- The job: cover a bench mixer's drive and hold its controls. Splashed, and wiped with ethanol.
- Datum: bench z = 0, middle of the plan, y to the rear; mm.
- Base: edge at z 25.2, about 147 x 156, with a lip to z 27.5 set in 1.7. Four posts end at z 88, pitch 105 x 48; 3.5 tapping screws stand 12 out of them.
- Mixing cup: its skirt dips to z 108 above the top.
- Rubber boot: centred at y 14, grips a 1.5 thick edge round a 43 hole, with a 47 lip above.
- Control panel: leans back 16°, key at y -66, z 65.5. From the key: rocker cut-out 13 x 19.4 at x -39, snapping behind 2.1; M7 bush at x 39; 4 mm lamp 10.5 up. Film about 129 x 60 on top.
- Circuit board: 12.3 behind the panel's face, 2.2 screws at x ±16.5, 8.5 below the key.
- DC socket M12: rear, x -35, z 43.
- Yearly need: 8,000.

A shell with this many openings, at 8,000 a year, is injection moulded, here in ASA. The wall is 2.5 mm, and 2.1 mm at the panel to suit the rocker's snaps. All sides lean inward towards the top, so the core leaves through the open bottom.

The panel faces forward, so one level slide forms its recess and holes. Because the panel leans 16°, the round holes and the key's window flare by 17° from the panel's inner face, through all 2.1 mm; otherwise the slide would be trapped. Even a 0.5 mm straight land would stand square to the panel and hook the slide by 0.5 × tan 16° = 0.14 mm. The lower edge of the rocker's cut-out runs level from the inner face for the same reason. At the front it lies 0.6 mm lower, and the switch's 21 mm rim, with the switch in the middle, still covers it by 0.2 mm. Between lamp and key, the flares leave a web 0.6 mm wide at the front and 1.9 mm behind. The bush's hole flares from the face of the potentiometer's 0.2 mm pad, from 7.3 mm; widening inward there would free neither slide nor core. It opens to 8.7 mm, still under the 10 mm nut.

The top is at z 107, 1 mm under the dipping cup. Four 7 mm bosses with 2.8 mm pilots hang from it to meet the posts.

Two gussets for the board run straight up into the leaning panel, so they also leave the mould downward. The slide hollows them to limit sink. The socket's hole in the rear wall would need a second slide, and the board's pilots slant to every pull, so both are drilled afterwards.

The part in FreeCAD (millimetres):

```python
"""Housing."""

import math

import FreeCAD as App
import Part
from FreeCAD import Vector

BOTTOM, SEAM, TOP = 7, 25.5, 107
SIDE_ARC = (75.5, BOTTOM), (69, 60), (61.5, TOP)
FRONT_ARC = (-80, BOTTOM), (-70, 60), (-54, TOP)
REAR_ARC = (80, BOTTOM), (72, 60), (55.5, TOP)
BROW_R, EDGE_R = 19, 2.5
DRAFT, ROOT_R = 1, 0.8  # for moulds and dies
LAP_H, LAP_WALL, LAP_PLAY = 2, 1.3, 0.4  # the housing laps a lip of the base
POST_PITCH = (105, 48)
POST_TOP = 88
WALL, PANEL_WALL = 2.5, 2.1
PANEL_LEAN = 16
PANEL = App.Placement(Vector(0, -66, 65.5), App.Rotation(Vector(1, 0, 0), 90 - PANEL_LEAN))  # floor of the front recess, at the mode key
FIELD, FIELD_PITCH, FIELD_Y, FIELD_DEPTH = (14, 16.5), 16, -31.5, 0.3  # two shallow fields on top
OPENING_D = 43
BOOT_D = 47
BOOT_LIP = 1
BOSS_D, PILOT_D = 7, 2.8  # for tapping screws 3.5
GUSSET_W, GUSSET_WALL, BOARD_PILOT_D = 4.4, 1.5, 1.7  # for tapping screws 2.2
SOCKET_ALONG, SOCKET_X, SOCKET_HOLE = 0.35, -35, 12.2  # for an M12 DC socket 5.5 x 2.1 in the rear wall
OVERLAY_SIDE = (64.5, -34), (61, -5), (56.5, 24.5)
OVERLAY_SAG, OVERLAY_LOW_R, OVERLAY_HIGH_R = 2, 4, 1.5
ROCKER_AT, DIAL_AT, LAMP_AT = (-39, 0), (39, 0), (0, 10.5)
ROCKER_CUT = (13, 19.4)
LAMP_HOLE = 4.2
KEY_WINDOW, KEY_WINDOW_Y = (24, 15), -1  # the mode key is the plain film, which flexes over it
BUSH_HOLE = 7.3  # the potentiometer's bush is M7 x 0.75
BOARD_GAP = 10.2
POT_H = 10  # it sits on a pad, so that the key's button stays 0.3 clear of the overlay
BOARD_SCREWS = ((-16.5, -8.5), (16.5, -8.5))
MOTOR_Y = 14
BOARD_TOP = PANEL * App.Placement(Vector(0, 0, -PANEL_WALL - BOARD_GAP), App.Rotation())


def placed(shape, place):
    return shape.transformed(place.toMatrix())


def slab(low, high):
    return Part.makeBox(400, 400, high - low, Vector(-200, -200, low))


def spread(height, angle):
    """How far a drafted wall moves over a height."""
    return height * math.tan(math.radians(angle))


def reach(arc, height, inset=0):
    """How far out an arc lies at a height, when it is set in by a wall."""
    circle = Part.Circle(*[Vector(abs(out), up, 0) for out, up in arc])
    return circle.Center.x + math.sqrt((circle.Radius - inset) ** 2 - (height - circle.Center.y) ** 2)


def beyond(centre, point, radius):
    """The point of a circle that lies in the direction of another point."""
    way = point - centre
    return centre + way * (radius / way.Length)


def arched(first, second):
    """The face between two arcs, each given by three points."""
    return Part.Face(Part.Wire([
        Part.Arc(*first).toShape(),
        Part.LineSegment(first[2], second[2]).toShape(),
        Part.Arc(second[2], second[1], second[0]).toShape(),
        Part.LineSegment(second[0], first[0]).toShape(),
    ]))


def form(inset=0):
    """The solid outer form of base and housing, or the same set in by a wall."""
    top = TOP - inset
    heights = BOTTOM + inset, 60, top
    front = [Vector(-100, -reach(FRONT_ARC, z, inset), z) for z in heights]
    rear = [Vector(-100, reach(REAR_ARC, z, inset), z) for z in heights]
    body = arched(front, rear).extrude(Vector(200, 0, 0))
    brows = [e for e in body.Edges if abs(e.CenterOfMass.x) < 1 and e.CenterOfMass.z > top - 1]
    body = body.makeFillet(BROW_R - inset, brows)
    heights = 0, 60, TOP + 5
    left = [Vector(-reach(SIDE_ARC, z, inset), -100, z) for z in heights]
    right = [Vector(reach(SIDE_ARC, z, inset), -100, z) for z in heights]
    return body.common(arched(left, right).extrude(Vector(0, 200, 0)))


def side_edges(body):
    """The edges round the left and right faces, but for the bottom ones."""
    faces = sorted(body.Faces, key=lambda f: f.CenterOfMass.x)
    return [e for face in (faces[0], faces[-1]) for e in face.Edges if e.CenterOfMass.z > SEAM + 1]


def band(inset, low, high):
    """The form between two heights, with its corners rounded."""
    body = form(inset).common(slab(low, high))
    return body.makeFillet(EDGE_R - inset, [e for e in body.Edges if low + 0.1 < e.CenterOfMass.z < high - 0.1])


def rounded_rectangle(width, length, radius, z):
    x, y = width / 2 - radius, length / 2 - radius
    arcs = []
    for i, (a, b) in enumerate(((x, y), (-x, y), (-x, -y), (x, -y))):
        circle = Part.Circle(Vector(a, b, z), Vector(0, 0, 1), radius)
        arcs.append(Part.Arc(circle, i * math.pi / 2, (i + 1) * math.pi / 2).toShape())
    edges = []
    for arc, following in zip(arcs, arcs[1:] + arcs[:1]):
        edges += [arc, Part.LineSegment(arc.Vertexes[-1].Point, following.Vertexes[0].Point).toShape()]
    return Part.Wire(edges)


def slot(length, width, z):
    r = width / 2
    x = length / 2 - r
    return Part.Wire([
        Part.Arc(Vector(x, -r, z), Vector(x + r, 0, z), Vector(x, r, z)).toShape(),
        Part.LineSegment(Vector(x, r, z), Vector(-x, r, z)).toShape(),
        Part.Arc(Vector(-x, r, z), Vector(-x - r, 0, z), Vector(-x, -r, z)).toShape(),
        Part.LineSegment(Vector(-x, -r, z), Vector(x, -r, z)).toShape(),
    ])


def flared_slot(length, width, height, angle):
    grow = 2 * spread(height, angle)
    return Part.makeLoft([slot(length, width, 0), slot(length + grow, width + grow, height)], True, True)


def overlay_outline(grow, z):
    """The overlay's outline, grown all round."""
    side = Part.Circle(*[Vector(x, y, 0) for x, y in OVERLAY_SIDE])
    x, y = OVERLAY_SIDE[0]
    low = Part.Circle(Vector(x, y, 0), Vector(0, y - OVERLAY_SAG, 0), Vector(-x, y, 0))

    # centres of the corner arcs
    side_r, low_r = side.Radius - OVERLAY_LOW_R, low.Radius - OVERLAY_LOW_R
    way = low.Center - side.Center
    distance = way.Length
    way = way * (1 / distance)
    along = (side_r ** 2 - low_r ** 2 + distance ** 2) / (2 * distance)
    across = math.sqrt(side_r ** 2 - along ** 2)
    low_corner = side.Center + way * along + way.cross(Vector(0, 0, 1)) * across
    y = OVERLAY_SIDE[2][1] - OVERLAY_HIGH_R
    high_corner = Vector(reach(OVERLAY_SIDE, y, OVERLAY_HIGH_R), y, 0)

    a = beyond(low.Center, low_corner, low.Radius + grow)
    b = beyond(side.Center, low_corner, side.Radius + grow)
    c = beyond(side.Center, high_corner, side.Radius + grow)
    d = high_corner + Vector(0, OVERLAY_HIGH_R + grow, 0)
    right = [
        (a, beyond(low_corner, (a + b) * 0.5, OVERLAY_LOW_R + grow), b),
        (b, beyond(side.Center, (b + c) * 0.5, side.Radius + grow), c),
        (c, beyond(high_corner, (c + d) * 0.5, OVERLAY_HIGH_R + grow), d),
    ]
    left = [[Vector(-p.x, p.y, 0) for p in reversed(arc)] for arc in reversed(right)]
    bottom = Vector(0, low.Center.y - low.Radius - grow, 0)
    edges = [Part.Arc(*arc).toShape() for arc in right]
    edges.append(Part.LineSegment(d, left[0][0]).toShape())
    edges += [Part.Arc(*arc).toShape() for arc in left]
    edges.append(Part.Arc(left[-1][2], bottom, a).toShape())
    outline = Part.Wire(edges)
    outline.translate(Vector(0, 0, z))
    return outline


def panel_recess():
    """The bevelled recess that the overlay lies in."""
    recess = Part.makeLoft([overlay_outline(0.3, 0), overlay_outline(0.3 + spread(3, 40), 3)], True, True)
    return placed(recess, PANEL)


def gusset(place):
    """A boss for the board, which runs straight up into the leaning panel, so that it leaves the mould."""
    seat = BOARD_TOP * App.Placement(Vector(place[0], place[1], 0), App.Rotation())
    back = seat.multVec(Vector(0, GUSSET_W / 2, 0))
    sections = []
    for grow, z in (0, back.z - GUSSET_W), (spread(TOP - back.z, 0.6), TOP - GUSSET_W):
        x1, x2 = back.x - GUSSET_W / 2 - grow, back.x + GUSSET_W / 2 + grow
        y1, y2 = back.y - 2 * BOARD_GAP - grow, back.y + grow
        sections.append(Part.makePolygon([
            Vector(x1, y1, z), Vector(x2, y1, z), Vector(x2, y2, z), Vector(x1, y2, z), Vector(x1, y1, z)]))
    boss = Part.makeLoft(sections, True, True)
    room_for_it = Part.makeBox(100, 100, BOARD_GAP + 0.5, Vector(-50, -GUSSET_W / 2, 0))
    return boss.common(placed(room_for_it, seat))


def gusset_core(place):
    """The front slide hollows it from under the overlay."""
    back = BOARD_TOP.multVec(Vector(place[0], place[1] + GUSSET_W / 2, 0))
    core = flared_slot(26, GUSSET_W - 2 * GUSSET_WALL, BOARD_GAP + 1, DRAFT)
    upright = App.Rotation(Vector(1, 0, 0), 90) * App.Rotation(Vector(0, 0, 1), 90)
    return placed(core, App.Placement(back + Vector(0, -GUSSET_WALL, 16.5), upright))


drilled = True

room = form(WALL)
room = room.makeFillet(1, side_edges(room))
room = room.cut(placed(slab(-PANEL_WALL, 200), PANEL))

housing = form().common(slab(SEAM, TOP + 10))
housing = housing.makeFillet(EDGE_R, side_edges(housing))
housing = housing.cut(room)
housing = housing.cut(band(LAP_WALL, SEAM - 1, SEAM + LAP_H + LAP_PLAY))

# fields on top
shrink = spread(FIELD_DEPTH, 10)
field = Part.makeLoft([
    rounded_rectangle(FIELD[0], FIELD[1], 0.5, 0),
    rounded_rectangle(FIELD[0] - 2 * shrink, FIELD[1] - 2 * shrink, 0.5 - shrink, -FIELD_DEPTH),
], True, True)
for x in (-FIELD_PITCH / 2, FIELD_PITCH / 2):
    housing = housing.cut(field.translated(Vector(x, FIELD_Y, TOP)))

# posts
post_h = TOP - WALL - POST_TOP
grow = spread(post_h, DRAFT / 2)
post = Part.makeCone(BOSS_D / 2, BOSS_D / 2 + grow, post_h)
post = post.cut(Part.makeCone(PILOT_D / 2, PILOT_D / 2 - grow, post_h))
for x in (-POST_PITCH[0] / 2, POST_PITCH[0] / 2):
    for y in (-POST_PITCH[1] / 2, POST_PITCH[1] / 2):
        housing = housing.fuse(post.translated(Vector(x, y, POST_TOP)))
roots = [e for e in housing.Edges
         if abs(e.CenterOfMass.z - (TOP - WALL)) < 0.01 and e.isClosed() and e.Length > math.pi * BOSS_D]
housing = housing.makeFillet(ROOT_R, roots)

# opening for the boot
housing = housing.cut(Part.makeCylinder(OPENING_D / 2, 2 * WALL, Vector(0, MOTOR_Y, TOP - 2 * WALL)))
housing = housing.cut(Part.makeCylinder(BOOT_D / 2, 2 * BOOT_LIP, Vector(0, MOTOR_Y, TOP - BOOT_LIP)))

housing = housing.cut(panel_recess())

# flared by the panel's lean, right from its inner face, for a level slide
flare = PANEL_LEAN + DRAFT
window = flared_slot(KEY_WINDOW[0], KEY_WINDOW[1], PANEL_WALL, flare)
lamp_hole = Part.makeCone(LAMP_HOLE / 2, LAMP_HOLE / 2 + spread(PANEL_WALL, flare), PANEL_WALL)
for hole, (x, y) in (window, (0, KEY_WINDOW_Y)), (lamp_hole, LAMP_AT):
    housing = housing.cut(placed(hole.translated(Vector(x, y, -PANEL_WALL)), PANEL))

# rocker switch: the lower edge runs level from the panel's inner face
corner = Vector(ROCKER_AT[0] - ROCKER_CUT[0] / 2, ROCKER_AT[1] - ROCKER_CUT[1] / 2, -PANEL_WALL)
cut_out = Part.makeBox(ROCKER_CUT[0], ROCKER_CUT[1], 3 * PANEL_WALL, corner - Vector(0, 0, PANEL_WALL))
housing = housing.cut(placed(cut_out, PANEL))
cut_out = placed(Part.makePlane(ROCKER_CUT[0], ROCKER_CUT[1], corner), PANEL)
housing = housing.cut(cut_out.extrude(Vector(0, -2 * PANEL_WALL, 0)))

# pad for the potentiometer, from whose face the bush's hole flares
pad_h = BOARD_GAP - POT_H
pad_at = Vector(DIAL_AT[0], DIAL_AT[1], -PANEL_WALL - pad_h)
housing = housing.fuse(placed(Part.makeCone(7, 8, pad_h, pad_at), PANEL))
hole_h = PANEL_WALL + pad_h
bush_hole = Part.makeCone(BUSH_HOLE / 2, BUSH_HOLE / 2 + spread(hole_h, flare), hole_h, pad_at)
housing = housing.cut(placed(bush_hole, PANEL))

for place in BOARD_SCREWS:
    housing = housing.fuse(gusset(place))
    housing = housing.cut(gusset_core(place))

if drilled:
    rear = Part.Arc(*[Vector(SOCKET_X, y, z) for y, z in REAR_ARC]).toShape()
    along = rear.FirstParameter + SOCKET_ALONG * (rear.LastParameter - rear.FirstParameter)
    outward = rear.tangentAt(along).cross(Vector(1, 0, 0))
    start = rear.valueAt(along) + outward * (2 * WALL)
    housing = housing.cut(Part.makeCylinder(SOCKET_HOLE / 2, 4 * WALL, start, outward * -1))
    depth = PANEL_WALL + BOARD_GAP
    for x, y in BOARD_SCREWS:
        housing = housing.cut(placed(Part.makeCylinder(BOARD_PILOT_D / 2, depth, Vector(x, y, -depth)), PANEL))

result = housing.removeSplitter()
Part.show(result)
```
